The hub carries a motor encoder's code disc and turn-counting magnet on the rear end of the shaft. Heights are from the rear bearing's inner ring, which the hub clamps.

- Inner ring: 15.1 mm outside.
- Shaft: 10 mm, ground to +0/+0.007, ending at 4.5, with an M3 thread in its centre.
- Index pin: 1.5 mm, 3.3 mm off centre, its tip at 7.3. It sets the hub's angle.
- Disc: glass, 26 x 11.6 x 1 mm. Its upper face must be at 7.0. It is centred optically to 0.003 mm, then glued.
- Magnet: a ring 13 x 10 x 1 mm above the disc, not touching it.
- Screw: M3x8, head 6 across and 0.8 high.
- A fixed board lies at 9.4.
- Up to 6000 r/min and about 90 °C.
- Yearly need: 100,000.

Run-out of the disc becomes an angle error, so bore, bearing face and disc seat are turned in one chucking from 6061-T6 bar.

The bore is 9.99 mm, a light press on the shaft. Its first 2.2 mm is opened to 10.3 mm, so the index pin enters its hole before the fit grips and the hub can still be turned to find it. At 90 °C aluminium outgrows steel by about 0.008 mm here. That can use up the lightest fits, and the screw then holds the hub in place.

An 18 mm flange puts the disc's seat at 6.0, hence its face at 7.0. The neck is 11.3 mm, which leaves the disc 0.15 mm each way for optical centring. The magnet sits on a step at 7.2, 0.2 mm above the glass, round a 9.9 mm pilot.

The hub ends at 7.8. With the screw's slim head on top, 0.8 mm remains below the board.

CAD program (CadQuery, mm):

```python
"""Encoder hub."""

import cadquery as cq

M3_CLEAR = 3.4
INDEX_R = 3.3
INDEX_HOLE = 1.55
HUB_D, HUB_L, HUB_BORE, HUB_BORE_L = 14, 7.8, 9.99, 5  # 0.01 tight on the shaft
HUB_LEAD_D, HUB_LEAD_L = 10.3, 2.2  # the index pin enters before the fit grips
HUB_FLANGE_D, HUB_FLANGE_Z, HUB_FLANGE_T = 18, 4.5, 1.5
HUB_NECK_D, MAGNET_PILOT_D, MAGNET_SEAT_Z = 11.3, 9.9, 7.2  # the neck leaves the disc 0.15 each way to be centred by its track


def profile(*points):
    """A half section of (r, z) points to revolve about Z."""
    return cq.Workplane("XZ").polyline(points).close()


def hub_contour():
    top, neck, pilot = HUB_FLANGE_Z + HUB_FLANGE_T, HUB_NECK_D / 2, MAGNET_PILOT_D / 2
    return [(HUB_D / 2 - 0.2, 0), (HUB_D / 2, 0.2), (HUB_D / 2, HUB_FLANGE_Z), (HUB_FLANGE_D / 2, HUB_FLANGE_Z), (HUB_FLANGE_D / 2, top),
            (neck, top), (neck, MAGNET_SEAT_Z), (pilot, MAGNET_SEAT_Z), (pilot, HUB_L - 0.2), (pilot - 0.2, HUB_L)]


def hub_bore():
    lead, fit = HUB_LEAD_D / 2, HUB_BORE / 2
    return [(lead + 0.3, 0), (lead, 0.3), (lead, HUB_LEAD_L), (fit, HUB_LEAD_L + 0.4), (fit, HUB_BORE_L)]


hub = (
    profile(*hub_contour(), (M3_CLEAR / 2, HUB_L), (M3_CLEAR / 2, HUB_BORE_L), *reversed(hub_bore()))
    .revolve(360, (0, 0, 0), (0, 1, 0))
    .copyWorkplane(cq.Workplane("XY", origin=(0, 0, HUB_L)))
    .pushPoints([(INDEX_R, 0)])
    .hole(INDEX_HOLE)
)

result = hub
```
